Where a drone's hollow square arm is bolted into the hub, something inside must stop two M4 bolts from crushing it. The arm's bore is 27 mm square and starts 78 mm from the hub's centre; the bolts pass vertically through its middle at 95 and 140 mm and are tightened to 1 N m, about 1,250 N each. On either side of the bolts a pair of power leads and a signal lead must run along the bore, and they are threaded through with a 15.6 x 8.2 mm plug already fitted, so the nine pieces a year have to leave that passage open.

The piece has to be solid under the bolts and open beside them, which is an I-section. Nine a year don't justify a mould, so it is printed in PA12 powder.

It is 26.5 mm square and 63 mm long, from 86 to 149 mm, and slides in with 0.25 mm on each side. The arm's top and bottom walls can therefore close by no more than 0.5 mm together before they meet it.

A channel along each flank, 18 mm high and 9 mm deep, lets the 15.6 x 8.2 mm plug through. That leaves a web 8.5 mm thick, with 2 mm of nylon on each side of the 4.5 mm bolt holes. Around each bolt the web offers about 175 mm², so 1,250 N makes 7 MPa.

Between the bolts an 18 mm vertical hole removes nylon that neither clamp needs. The outer edges have 0.8 mm chamfers, so the plug starts easily in the sawn tube.

The model, in FreeCAD:

```python
"""Root plug. Keeps the arm bolts from crushing the tube; the leads pass in its two channels."""

import FreeCAD as App
import Part
from FreeCAD import Vector

CLEAR = {2.5: 2.7, 3: 3.4, 4: 4.5}  # clearance holes by thread
PRINT_PLAY = 0.5  # on the diameter or width, where a sintered piece slides into or over another
ARM_S = 30
ARM_WALL = 1.5
ARM_BOLT_XS = (95, 140)
PLUG_SPAN, PLUG_CHANNEL = (86, 149), (9, 18)
ARM_BOLTS = [(x, 0) for x in ARM_BOLT_XS]

length, size = PLUG_SPAN[1] - PLUG_SPAN[0], ARM_S - 2 * ARM_WALL - PRINT_PLAY
plug = Part.makeBox(length, size, size, Vector(PLUG_SPAN[0], -size / 2, -size / 2))
plug = plug.makeChamfer(0.8, plug.Edges)

cuts = [
    Part.makeBox(length, 2 * PLUG_CHANNEL[0], PLUG_CHANNEL[1],
                 Vector(PLUG_SPAN[0], y - PLUG_CHANNEL[0], -PLUG_CHANNEL[1] / 2))
    for y in (size / 2, -size / 2)
]
cuts.append(Part.makeCylinder(9, size, Vector(sum(PLUG_SPAN) / 2, 0, -size / 2)))
for x, y in ARM_BOLTS:
    cuts.append(Part.makeCylinder(CLEAR[4] / 2, size, Vector(x, y, -size / 2)))
for tool in cuts:
    plug = plug.cut(tool)

result = plug.removeSplitter()
Part.show(result)
```
